One piece under each arm root of our quadcopter has three jobs: hold a landing leg, take the arm's two bolts, and cool a speed controller. That makes 400 a year.

Datum: the leg's axis, at the underside of the frame's lower plate; "out" is along the arm.
- Leg: 5 mm rod from below. A landing pushes it up with 320 N and bends it with 8.3 N m, at 45° to the arm. It must come out for replacement.
- M3 arm bolts come down 20 mm inboard and 10 mm outboard, and reach 6 mm below the datum.
- The controller's thermal pad lies 24 mm above the datum, over the leg. The way up is an 8.4 mm hole through plates and arm; from 5 mm up, plugs must pass on both sides, so keep to 6 mm across the arm. Heat: about 2 W.
- The belly's opening runs from 30.4 mm inboard to 15.4 mm outboard, and is 19.8 mm wide. The belly's underside is 3.5 mm below the datum.

Open air, rain and grit below.

Heat, threads and a leg in one piece ask for aluminium: 6061-T6, milled and anodised black.

An 8 mm post rises to the pad. Above 4.5 mm it has flats 6 mm apart, so plugs slide by. Its 43 mm² over 24 mm costs about 3.3 K/W, or 7 K at 2 W.

Below the plate is a block of 45 × 19 × 9.5 mm with seven 1 mm fins and 2 mm gaps, open to the air. The slots leave 1.5 mm of base, and stop short of the leg's seat and the bolts, so metal stays where the loads are.

The block alone is shallow for a leg, so the 5.1 mm seat runs 13 mm deep, 3.5 mm of it into the post's round foot. The 8.3 N m then presses with about 960 N near each end of the seat, some 60 MPa at most. An M3 set screw from the side holds the rod and lets it out again. Both arm bolts screw straight into tapped holes.

The part in build123d (millimetres):

```python
"""Skid clamp. Takes both arm bolts and the skid's leg, and cools the speed controller that lies on its post.

The origin is on the leg's axis, in the face that lies on the lower plate."""

from build123d import *

LEAD_IN = 0.3
FINS, FIN_T, FIN_GAP = 7, 1, 2  # number of fins, their thickness and the gap between them
FIN_PITCH, FINS_W = FIN_T + FIN_GAP, FINS * FIN_T + (FINS - 1) * FIN_GAP
ARM_Z = 130
TUBE = 20
ROOT_BOLTS = (92, 122)
SLEEVE_D = 6
BLOCK_WEB = SLEEVE_D
PLATE_T = 2
LOWER_Z, UPPER_Z = ARM_Z - TUBE / 2 - PLATE_T, ARM_Z + TUBE / 2
TOP_Z = UPPER_Z + PLATE_T
LEG_R = 112
CLAMP_FROM, CLAMP_TO, CLAMP_H, CLAMP_BASE, CLAMP_RIB = 82, 127, 9.5, 1.5, 7
LEG_HOLE = 5.1
LEG_SEAT = 13
SET_SCREW_DROP = 6.5
POST_D = 8
POST_H = TOP_Z - LOWER_Z
POST_FLATS, POST_ROUND_H = BLOCK_WEB, 4.5  # above its round foot the post has flats, so that plugs pass on both sides
UP = (Align.CENTER, Align.CENTER, Align.MIN)


def clamp_slots():
    """From, to and y of each slot between the skid clamp's fins; they stop short of the leg's seat and of the bolts."""
    back, front, bolt, rib = CLAMP_FROM - LEG_R - FIN_PITCH, CLAMP_TO - LEG_R + FIN_PITCH, ROOT_BOLTS[0] - LEG_R, CLAMP_RIB / 2
    inner, outer = [(back, bolt - rib), (bolt + rib, -rib)], [(back, -rib), (rib, front)]
    lanes = [(k - (FINS - 2) / 2) * FIN_PITCH for k in range(FINS - 1)]
    return [(start, end, y) for y in lanes for start, end in (inner if abs(y) < FIN_PITCH else outer)]


def post_section():
    """The skid clamp's post, above its round foot."""
    with BuildSketch() as section:
        Circle(POST_D / 2)
        Rectangle(2 * POST_D, POST_FLATS, mode=Mode.INTERSECT)
    return section.sketch


with BuildPart() as part:
    with Locations((CLAMP_FROM - LEG_R, 0)):
        Box(CLAMP_TO - CLAMP_FROM, FINS_W, CLAMP_H, align=(Align.MIN, Align.CENTER, Align.MAX))
    Cylinder(POST_D / 2, POST_ROUND_H, align=UP)
    extrude(post_section(), amount=POST_H)
    chamfer(part.edges().group_by(Axis.Z)[-1], LEAD_IN)
    with BuildSketch(Plane.XY.offset(-CLAMP_BASE)) as slots:
        for start, end, y in clamp_slots():
            with Locations(((start + end) / 2, y)):
                SlotOverall(end - start, FIN_GAP)
    extrude(slots.sketch, amount=-CLAMP_H, mode=Mode.SUBTRACT)
    with Locations(*[(r - LEG_R, 0) for r in ROOT_BOLTS]):
        Hole(1.5)  # M3
    with Locations((0, 0, -CLAMP_H)):
        Cylinder(LEG_HOLE / 2, LEG_SEAT, align=UP, mode=Mode.SUBTRACT)
        Cone(LEG_HOLE / 2 + LEAD_IN, LEG_HOLE / 2, LEAD_IN, align=UP, mode=Mode.SUBTRACT)
    with Locations(Plane.XZ * Pos(0, -SET_SCREW_DROP)):
        Cylinder(1.5, FINS_W, align=UP, mode=Mode.SUBTRACT)  # M3

result = part.part
```
